A robot's torso turns on two ball bearings round a fixed hollow post. This part passes the clamping force from a disc above the post to the upper bearing. Datum: the turning axis at that bearing's top face, z up.

- Bearing: the inner ring measures 20 to 23.8 mm across its face. The outer ring, from 24.3 mm, turns and must not be touched.
- Post: its head is 19.6 mm across, from z 11.3 to 16.8, with one side cut flat at x -3.5. Between z 2 and the head the post stands only at x above 2, with a slope up to the head.
- Disc: flat, 24 mm across, pulled down by three screws into the post's head. Tightening them must load the bearing, not just the post.
- Cables rise inside the post and leave toward -x, between z 2 and 9, in a bundle up to 8 mm wide. The torso swings them up to 60° to either side, and up to 70° when it is turned by hand to its stop.
- The part goes on from above, over the head.
- Lifting the robot pushes up on it with 32 N.

Quantity: one a year.

The height does the work here. At 17 mm the collar stands 0.2 mm above the post, so the disc's screws squeeze it onto the inner ring before the disc can seat on the post.

Its outside is 23.5 mm, just inside the inner ring's edge, so it stays off the turning ring. The bore is 20 mm with a flat at x -3.7. That leaves 0.2 mm round the post's head and keeps the collar from turning.

The cables need one side open, with room to swing. At the bore, 10 mm out, half their 8 mm takes 24°, so with the 60° they reach 84° to either side of -x, and 94° at the stop. Below z 11.5 the whole half at x below 0 is cut away, which gives them 90°, and a closed ring 5.5 mm high remains on top. That is enough for the driven swing but not at the stop, where a full bundle would press 0.6 mm into the wall's edge. The cut must go on to x 1, which still leaves about 47 mm² on the bearing. The half wall that reaches the bearing has about 50 mm² of contact, so 32 N gives under 1 MPa on average. The screws can press far harder: if only the collar gave, closing the 0.2 mm would shorten its 17 mm by 1.2%, which is at least 35 MPa in PLA of 3 GPa. Held there it would creep, and the preload would fade. So tighten the three screws evenly, only until the torso has no play and still turns freely, and leave the disc clear of the post.

I print it in PLA with the ring down, solid and in 0.1 mm layers, because an error in height changes the preload directly.

The part in CadQuery (millimetres):

```python
"""Bearing collar. Goes over the post's head and is pressed by the disc on the upper bearing's inner ring; the leads pass under its open side"""

import cadquery as cq

PLAY = 0.2  # a side, where one print pushes into another
INSERT_LEAD = 0.3
BEARING_BORE = 20
BEARING_D = 32
HUB_SHOULDER_D = 23.5
POST_TOP = 17
POST_HEAD_X = -3.5
COLLAR_RING_H = 5.5

open_side = (
    cq.Workplane("XY")
    .box(BEARING_D, BEARING_D, POST_TOP - COLLAR_RING_H, centered=(True, True, False))
    .translate((-BEARING_D / 2, 0, 0))
)

bore = (
    cq.Workplane("XY")
    .circle(BEARING_BORE / 2)
    .extrude(POST_TOP)
    .intersect(
        cq.Workplane("XY", origin=(POST_HEAD_X - PLAY, 0, 0))
        .box(BEARING_D, BEARING_D, POST_TOP, centered=(False, True, False))
    )
)

lead = (
    cq.Workplane("XZ")
    .polyline([
        (0, 0),
        (BEARING_BORE / 2 + INSERT_LEAD, 0),
        (BEARING_BORE / 2, INSERT_LEAD),
        (0, INSERT_LEAD),
    ])
    .close()
    .revolve(360, (0, 0, 0), (0, 1, 0))
)

collar = (
    cq.Workplane("XY")
    .circle(HUB_SHOULDER_D / 2)
    .extrude(POST_TOP)
    .cut(open_side)
    .cut(bore)
    .cut(lead)
)

result = collar
```
